This housing swings ±120° in a robot forearm's fork and carries the tool's gearbox and motor. Datum: where the swing axis Y crosses the tool axis X.

- At +Y: gearbox output, 45 mm across, face at 25.5; six M4 on a 20 mm circle, two 4 mm pins on 32. Peak 43 N m. The gearbox's fixed housing, 57 mm across, comes in past the cheek to 28.5.
- At -Y: bearing 30 × 37 × 4 with a 3 mm seal outside it, flush at 30. The motor's lead enters through it.
- At +X: gearbox flange at 35, its 36 mm pilot 4 mm long; eight M3 on a 56 mm circle, 10° and 30° either side of vertical, and a 3 mm dowel at the top of that circle.
- Motor: 58 long, flange at 27.5 facing forward; 40 mm square for the first 24 mm, then round, 38 across for 16 mm and 30 for the last 18, which leaves the lead its way in; 30 mm pilot, four M3 on 46. It enters from the rear, under a gasketed cap.
- Cheeks: 64 mm apart. Swing radius: 60 mm.
- IP67; 400 a year.

The motor sits right on the swing axis, so the housing is a box round it: a 43 mm square room, open at the rear, 1.5 mm clear of the motor on each side. A hollow, rounded shape at 400 a year suits sand casting in A356, with one core for the room.

The cheeks leave little width, so the side walls are about 5 mm. Top and bottom are about 11 mm, because the gearbox's M3 threads and the cap's screws lie there.

The gearbox's 36 mm bore and the motor's 30 mm bore are both cut from the front in one set-up, which puts motor and gearbox in line. Across, the machined faces stand at 27.5 and 30 mm: 1 mm clear of the swing gearbox's housing at +Y, and 2 mm clear of the cheek at -Y.

Six M4 screws on so small a circle hold about 6 × 4 kN × 0.15 × 10 mm = 36 N m by friction, short of the 43 N m peak. So holes for two 4 mm pins take the torque. The screws' heads are sunk from inside, into a 4 mm web. The room's wall is cast at 21.5 mm, just where the spot face under the heads lies: a plain wall would have no stock to machine, and a core 1 mm out of place would leave a web of 3 mm. So the core leaves a pad there, 30 mm across and 2 mm high. The spot face is 33 mm across and takes the pad off whole, even with the core 1 mm out; a rim left standing would be in the motor's way. The pin holes lie mostly outside the pad, so there the web can still be 3 mm. At 43 N m each pin then presses with 43 N m / 32 mm / (4 × 3 mm) = 112 MPa, which A356 bears once hardened to T6.

The part in CadQuery (millimetres):

```python
"""Wrist."""

import math
import cadquery as cq


def polar(r, angle):
    return r * math.cos(math.radians(angle)), r * math.sin(math.radians(angle))


def ring(pcd, count, start=0):
    """Points at even steps on a bolt circle."""
    return [polar(pcd / 2, start + 360 * k / count) for k in range(count)]


BOND = 0.02  # a bearing's seat is this much over its outer ring, for retaining compound
LEAD = 0.5  # lead-in chamfer
DRAFT = math.tan(math.radians(1.5))
M3_PITCH, M3_TAP_DRILL, M3_CLEAR = 0.5, 2.5, 3.4
M4_CLEAR, M4_HEAD = 4.5, 7
MOTOR_PILOT, MOTOR_PCD = 30, 46

# the swing axis J5
J5_OUT, J5_OUT_PCD, J5_OUT_N = 45, 20, 6
J5_PIN = (4, 10)
J5_PINS = ring(32, 2, 90)
HUB, DRIVE, RECESS, WEB = 30, 27.5, 2, 4
BEARING, SEAL, SHOULDER = (30, 37, 4), 3, 34.5

# the tool axis J6
J6_FLANGE, J6_BACK, J6_BACK_D, J6_PCD = 37, 41, 36, 56
J6_SCREW_STEP = 20
J6_OUT, J6_MOTOR, J6_WALL = 72, 27.5, 4

MARK_D, MARK_DEPTH = 2.5, 0.6
MARKS = [((0, 0, 33), (0, 0, 1)), ((31, 0, -32.1), (0, 0, -1))]  # the wrist's first mark is for the swing axis, its second for the tool axis, where a pin hole in the tool flange is the mate

# x, bottom, top, half width, n
WRIST_ROWS = [(-55, -28, 28, 24, 3.5), (-28, -32, 32, 26, 4), (0, -33, 33, 26.5, 4.5), (16, -33, 33, 26.5, 4.3), (28, -32.3, 32.3, 27, 3.3), (40, -31.5, 31.5, 27.4, 2.5)]
WRIST_END, WRIST_REAR, WRIST_ROOM, WRIST_DISC_R = 9, -28, 43, 25
WRIST_SCREWS = [(-11, -26.5), (11, -26.5), (11, 26.5), (-11, 26.5)]


def profile(x, z0, z1, w, n, slope):
    """The outline across X at x: z0 to z1 high, w to each side. n: 2 an ellipse, 3 full, 6 nearly square. Both halves lean in from the middle by slope, the draft."""
    z, half, edges = (z0 + z1) / 2, (z1 - z0) / 2, []
    lean = min(slope * w, 0.6 * half)
    for side in (-w, w):
        fine = []
        for k in range(401):
            t = k * math.pi / 400
            r = abs(math.sin(t)) ** (2 / n) if 0 < k < 400 else 0
            fine.append(cq.Vector(x, side * r, z + (half - lean * r) * math.copysign(abs(math.cos(t)) ** (2 / n), math.cos(t))))
        run = [0]
        for a, b in zip(fine, fine[1:]):
            run.append(run[-1] + (b - a).Length)
        points = [fine[0]]
        for k in range(1, 12):
            s = run[-1] * k / 12
            i = next(i for i in range(400) if run[i + 1] > s)
            points.append(fine[i] + (fine[i + 1] - fine[i]) * ((s - run[i]) / (run[i + 1] - run[i])))
        points.append(fine[-1])
        ways = [cq.Vector(0, way * side, -lean).normalized() * (run[-1] / 12) for way in (1, -1)]
        edges.append(cq.Edge.makeSpline(points, tangents=ways, parameters=list(range(13)), scale=False))
    return cq.Wire.assembleEdges(edges)


def rounded(row, depth):
    """Rows that close the end over depth, flat with an edge of that radius."""
    x, z0, z1, w, n = row
    out = []
    for f in (0.12, 0.2, 0.3, 0.4, 0.5, 0.6, 0.7, 0.8, 0.87, 0.93, 0.97, 0.99, 1):
        edge = depth * (1 - f)
        out.append((x + depth * (1 - math.sqrt(1 - f * f)), z0 + edge, z1 - edge, w - edge, n))
    return out


def even(rows, count):
    """Rows at even steps, on curves that pass through the given ones and never overshoot them: a loft through uneven sections bulges."""
    steps = [math.hypot(b[0] - a[0], max(abs(v - u) for u, v in zip(a[1:4], b[1:4]))) for a, b in zip(rows, rows[1:])]
    rates = [[(v - u) / h for u, v in zip(a, b)] for a, b, h in zip(rows, rows[1:], steps)]
    slopes = [rates[0], *([2 * p * q / (p + q) if p * q > 0 else 0 for p, q in zip(a, b)] for a, b in zip(rates, rates[1:])), rates[-1]]
    out = []
    for i in range(count):
        s, k = i * sum(steps) / (count - 1), 0
        while k < len(steps) - 1 and s > steps[k]:
            s, k = s - steps[k], k + 1
        t, h = s / steps[k], steps[k]
        out.append([(1 + 2 * t) * (1 - t) ** 2 * a + t * (1 - t) ** 2 * h * p + t * t * (3 - 2 * t) * b + t * t * (t - 1) * h * q
                    for a, b, p, q in zip(rows[k], rows[k + 1], slopes[k], slopes[k + 1])])
    return out


def wrist_body():
    """A smooth solid along X, the same on both sides of y = 0, where its mould parts."""
    rows = even(rounded(WRIST_ROWS[0], WRIST_END) + WRIST_ROWS[1:], 20)
    wires = []
    for k, row in enumerate(rows):
        a, b = rows[max(k - 1, 0)], rows[min(k + 1, len(rows) - 1)]
        steep = min(math.hypot(1, max(abs(b[1] - a[1]), abs(b[2] - a[2])) / (b[0] - a[0])), 4)
        wires.append(profile(*row, DRAFT * steep))
    return cq.Solid.makeLoft(wires)


def flank(y, out):
    """A plane that looks along y."""
    return cq.Plane((0, y, 0), (1, 0, 0), (0, out, 0))


def across(x, out):
    """A plane that looks along x; its y is up."""
    return cq.Plane((x, 0, 0), (0, out, 0), (out, 0, 0))


def cut_spun(part, plane, points, at=((0, 0),)):
    """Cuts a profile (r, z), turned about the plane's normal, at each point."""
    tool = cq.Workplane("XZ").polyline(points).close().revolve(360, (0, 0, 0), (0, 1, 0)).val()
    return part.cut(cq.Workplane(plane).pushPoints(at).eachpoint(lambda loc: tool.moved(loc), True))


def fit_bore(part, plane, d, depth):
    """A flat-bottomed H7 bore with a lead-in."""
    r = d / 2
    return cut_spun(part, plane, [(0, -depth), (r, -depth), (r, -LEAD), (r + LEAD, 0), (0, 0)])


def tap(part, plane, at, depth):
    """M3 threads."""
    r, deep = M3_TAP_DRILL / 2, depth + 2 * M3_PITCH
    return cut_spun(part, plane, [(0, -deep - 0.36 * r), (r, -deep), (r, -depth), (1.5, -depth), (1.5, 0), (0, 0)], at)


nose_x = J6_OUT - J6_FLANGE
nose, rear = across(nose_x, 1), across(WRIST_REAR, -1)
drive, hub = flank(DRIVE, 1), flank(-HUB, -1)

# skin: the smooth body with a disc on each side, faced at both ends and both hubs
wrist = cq.Workplane(obj=wrist_body())
for s, face in ((1, DRIVE), (-1, HUB)):
    r, h = WRIST_DISC_R + 0.5, face - 13.5
    wrist = wrist.union(cq.Solid.makeCone(r, r - 2 * DRAFT * h, h, cq.Vector(0, s * 15, 0), cq.Vector(0, s, 0)))
wrist = wrist.intersect(
    cq.Workplane("XY")
    .box(nose_x - WRIST_REAR, DRIVE + HUB, 100)
    .translate(((nose_x + WRIST_REAR) / 2, (DRIVE - HUB) / 2, 0))
)

# the room inside, and the motor's seat at its end
wrist = wrist.cut(
    cq.Workplane("YZ", origin=(WRIST_REAR - 8, 0, 0))
    .rect(WRIST_ROOM, WRIST_ROOM)
    .extrude(J6_MOTOR - 2 - WRIST_REAR + 8)
    .edges("|X")
    .fillet(7)
)
wrist = wrist.cut(
    cq.Workplane("YZ", origin=(J6_MOTOR - 4, 0, 0))
    .rect(41, 41)
    .extrude(4)
    .edges("|X")
    .fillet(6.5)
)

# the recess and bolt circle for the reducer's output, and opposite it the seat of seal and bearing
wrist = fit_bore(wrist, drive, J5_OUT, RECESS)
seat = SEAL + BEARING[2]
wrist = fit_bore(wrist, hub, BEARING[1] + BOND, seat)
wrist = wrist.copyWorkplane(cq.Workplane(hub)).hole(SHOULDER, seat + 3.5)
inside = flank(DRIVE - RECESS - WEB, -1)
wrist = wrist.cut(cq.Workplane(inside).circle((J5_OUT_PCD + M4_HEAD + 6) / 2).extrude(4))
wrist = (
    wrist.copyWorkplane(cq.Workplane(inside))
    .pushPoints(ring(J5_OUT_PCD, J5_OUT_N))
    .cskHole(M4_CLEAR, 9.2, 90, WEB + 1)
)
wrist = (
    wrist.copyWorkplane(cq.Workplane(flank(DRIVE - RECESS, 1)))
    .pushPoints(J5_PINS)
    .hole(J5_PIN[0], WEB + 1)
)

# the tool axis
deep = J6_BACK - J6_FLANGE + 0.5
wrist = fit_bore(wrist, nose, J6_BACK_D, deep)
wrist = wrist.copyWorkplane(cq.Workplane(nose)).hole(MOTOR_PILOT, deep + J6_WALL + 2)  # from the same side, so that motor and reducer are in line
wrist = tap(wrist, nose, [polar(J6_PCD / 2, a + (k - 1.5) * J6_SCREW_STEP) for a in (90, 270) for k in range(4)], 9)
wrist = cut_spun(wrist, nose, [(0, -4.5 - 0.36 * 1.5), (1.5, -4.5), (1.5, 0), (0, 0)], [polar(J6_PCD / 2, 90)])  # reamed for a dowel that is driven in by half its length
head_depth = nose_x - J6_MOTOR - J6_WALL
wrist = (
    wrist.copyWorkplane(cq.Workplane(nose))
    .pushPoints(ring(MOTOR_PCD, 4, 45))
    .cboreHole(M3_CLEAR, 6.6, head_depth, head_depth + J6_WALL + 3)
)

wrist = tap(wrist, rear, WRIST_SCREWS, 7.5)

# zero marks
r = MARK_D / 2
for at, out in MARKS:
    wrist = cut_spun(wrist, cq.Plane(at, (1, 0, 0), out), [(0, -MARK_DEPTH - 0.6 * r), (r, -MARK_DEPTH), (r, 2), (0, 2)])

result = wrist
```
